Please design the fixed inner half of a spray drone's arm. It carries the folding outer half, and the motor's leads run inside it.

Measure from its inner end. A split clamp with a 40 mm bore grips the first 56 mm, and a 3 mm spring pin enters from above at 28 mm to key it. The hinge socket has a 40.15 mm bore that starts at 168 mm and ends in a stop at 228 mm. It is bonded on, and has 3.2 mm blind rivets above and below at 182 and 212 mm. The leads form a coil 26 mm across inside.

The rotor, 608 mm from the inner end, lifts with up to 140 N. The part sees pesticide mist and washing. Four go in each craft, 4,000 a year.

Both neighbours grip a 40 mm round and the leads need a clear way through, so this is a plain tube: 40 x 1.5 mm in 6061-T6, 228 mm long. The 37 mm bore leaves 5 mm round the coil.

Bending is greatest where the tube leaves the clamp. There 140 N x 552 mm = 77 N m, and on a section modulus of 1,683 mm³ that is 46 MPa. At the first rivets the moment is 60 N m, and the holes cut the modulus to about 1,500 mm³, which gives 40 MPa.

Drawn tube is sawn to length and drilled in a jig. The 3 mm pin hole goes through the upper wall only. The four rivet holes are 3.3 mm, which the rivets swell to fill. The tube is anodised against the spray.

The model, in CadQuery:

```python
"""Arm stub."""

import cadquery as cq

HINGE_R = 334
STUB_D, STUB_WALL, STUB_FROM, STUB_L = 40, 1.5, 92, 228
STUB_PIN = 3
SOCKET_RIVETS = (-60, -30)
RIVET_D = 3.3
CLAMP_L = 56
CLAMP_R = STUB_FROM + CLAMP_L / 2

STUB_RIVETS = [(HINGE_R + x - STUB_FROM, 0) for x in SOCKET_RIVETS]

pin = cq.Workplane("XY").center(CLAMP_R - STUB_FROM, 0).circle(STUB_PIN / 2).extrude(STUB_D)
rivets = cq.Workplane("XY").pushPoints(STUB_RIVETS).circle(RIVET_D / 2).extrude(STUB_D, both=True)

stub = (
    cq.Workplane("YZ")
    .circle(STUB_D / 2)
    .circle(STUB_D / 2 - STUB_WALL)
    .extrude(STUB_L)
    .cut(pin)
    .cut(rivets)
)

result = stub
```
